The mower's bumper bar is a hollow front moulding, and this piece closes it from behind and ties it to the plungers it slides on. Datum: ground under the drive axle, x aft, z up.

The front moulding's rear edge runs in plan through x -200 at y 0, -199 at ±105, -183 at ±188 and -147 at ±253. It is 26 mm high in the middle, from z 91. Inside, it has four bosses for 3.5 mm screws at z 103: y ±52 ending at x -217, and y ±170 ending at x -207.

Three supports, 12 mm across, sit against your rear at x -185, y 0 and ±102, z 103. An M5 plunger end comes through each and takes a nut inside.

At rest stay ahead of x -170 in the middle and x -125 at the ends. The bar is lifted with 100 N at x -220, and gets knocked daily. 20,000 a year.

The piece is a long shallow shell that follows the front moulding's edge, so the two make one closed, stiff bar. A 0.3 mm gap at the seam keeps the edges from fighting, and the screws pull on the bosses instead.

PC-ABS takes daily knocks without cracking. The wall is 3 mm, and the mould parts along the seam.

Three round pads, 18 mm across at the face, bring flat seats out to x -185 for the supports. Each has a 5.3 mm hole for the plunger's end and 3 mm of wall for the nut to clamp. A 100 N lift, 35 mm ahead of them, puts about 33 N and 1.2 N m of bending on each if they share it. Inside, the space round each nut is kept open for a socket. That space sets the pads' size: it is 12.5 mm across at its floor, and a pad 13 mm across at the face, enough for the support alone, would be 13.8 mm there. Below the nut, where the bar's back curves away, only 0.7 mm of wall would then join the pad to the bar. The lift pulls just there, with about 13 MPa before the sharp corner adds to it, and daily knocks could crack it. The 18 mm pads leave 3 mm all round, which brings the pull down to about 2 MPa before the corner. They start at x -193, deep enough to meet the bar's curve on every side.

Four hollow posts reach forward to the front moulding's bosses. The screws go in from behind, down 7.4 mm wells, onto a 3 mm floor. Short 13 mm screws then do, and none shows from the front.

The part in CadQuery (millimetres):

```python
"""Bumper carrier."""

from math import radians, tan
import cadquery as cq

WALL = 3  # covers and housings
BUMPER = [(0, -236, -200, -186, 91, 117), (55, -235, -200, -186, 91, 117), (105, -234, -199, -186, 91, 117), (150, -229, -195, -181, 91, 116), (188, -214, -183, -170, 91, 114),
          (216, -199, -169, -157, 90, 110), (234, -189, -158, -147, 90, 108), (245, -182, -151, -141, 90, 111), (253, -176, -147, -138, 90, 116)]
BUMPER_SCREWS = [(-170, -207), (-52, -217), (52, -217), (170, -207)]  # y and x of each boss
SUPPORT_Y, SUPPORT_Z, SUPPORT_X = (-102, 0, 102), 103, -185
CLEAR = {2.2: 2.5, 2.9: 3.3, 3.5: 4, 4.2: 4.8}


def slope(angle):
    return tan(radians(angle))


def peg(d, root, tip, at, draft=1):
    """A drafted round post, or hole, along X that is d across at its tip."""
    length = abs(tip - root)
    cone = cq.Solid.makeCone(d / 2 + length * slope(draft), d / 2, length, cq.Vector(root, *at), cq.Vector(tip - root, 0, 0))
    return cq.Workplane(obj=cone)


def rod(d, x0, x1, at):
    return cq.Workplane("YZ", origin=(x0, *at)).circle(d / 2).extrude(x1 - x0)


def bumper_body(inset=0, past=0):
    """The bumper behind its seam; 'past' carries it on beyond the seam."""
    poles = [(0, 1), (0.85, 0.96), (1.18, 0.8), (1.18, 0.2), (0.85, 0.04), (0, 0)]
    sections, last = [], BUMPER[-1][0]
    for y, _, seam, x1, z0, z1 in [*((-row[0], *row[1:]) for row in BUMPER[:0:-1]), *BUMPER]:
        deep, end = abs(x1 - seam) - inset * (1 + 0.2 * (abs(y) > 160)), inset * (abs(y) == last)
        points = [(seam - end / 2 + u * deep - past * (u == 0), z0 + inset + v * (z1 - z0 - 2 * inset)) for u, v in poles]
        points = [cq.Vector(x, y * (1 - (end + (x - seam) * slope(3)) / last), z) for x, z in points]
        sections.append(cq.Wire.assembleEdges([cq.Edge.makeBezier(points), cq.Edge.makeLine(points[-1], points[0])]))
    return cq.Workplane(obj=cq.Solid.makeLoft(sections))


def bumper_behind():
    """What lies behind the middle of the carrier's back wall."""
    line = [(x1 - 1.6, y) for y, _, _, x1, *_ in BUMPER]
    last = line[-1][1]
    return (
        cq.Workplane("XY")
        .spline([*((x, -y) for x, y in line[:0:-1]), *line])
        .lineTo(-100, last)
        .lineTo(-100, -last)
        .close()
        .extrude(200)
    )


supports = [(y, SUPPORT_Z) for y in SUPPORT_Y]
carrier = bumper_body(0, -0.3)
for at in supports:
    carrier = carrier.union(peg(18, SUPPORT_X - 8, SUPPORT_X, at, 8))  # leaves a full wall round the nut's space
carrier = carrier.cut(bumper_body(WALL, 2))
for at in supports:
    carrier = carrier.cut(peg(12.5, -205, SUPPORT_X - WALL, at, 2))

behind = bumper_behind()
for y, x in BUMPER_SCREWS:
    carrier = carrier.union(peg(11.5, -160, x, (y, SUPPORT_Z)).cut(behind))
for y, x in BUMPER_SCREWS:
    carrier = carrier.cut(peg(7.4, -150, x + WALL, (y, SUPPORT_Z))).cut(rod(CLEAR[3.5], x - 1, x + 4, (y, SUPPORT_Z)))
for at in supports:
    carrier = carrier.cut(rod(5.3, SUPPORT_X - 4, SUPPORT_X + 1, at))

result = carrier
```
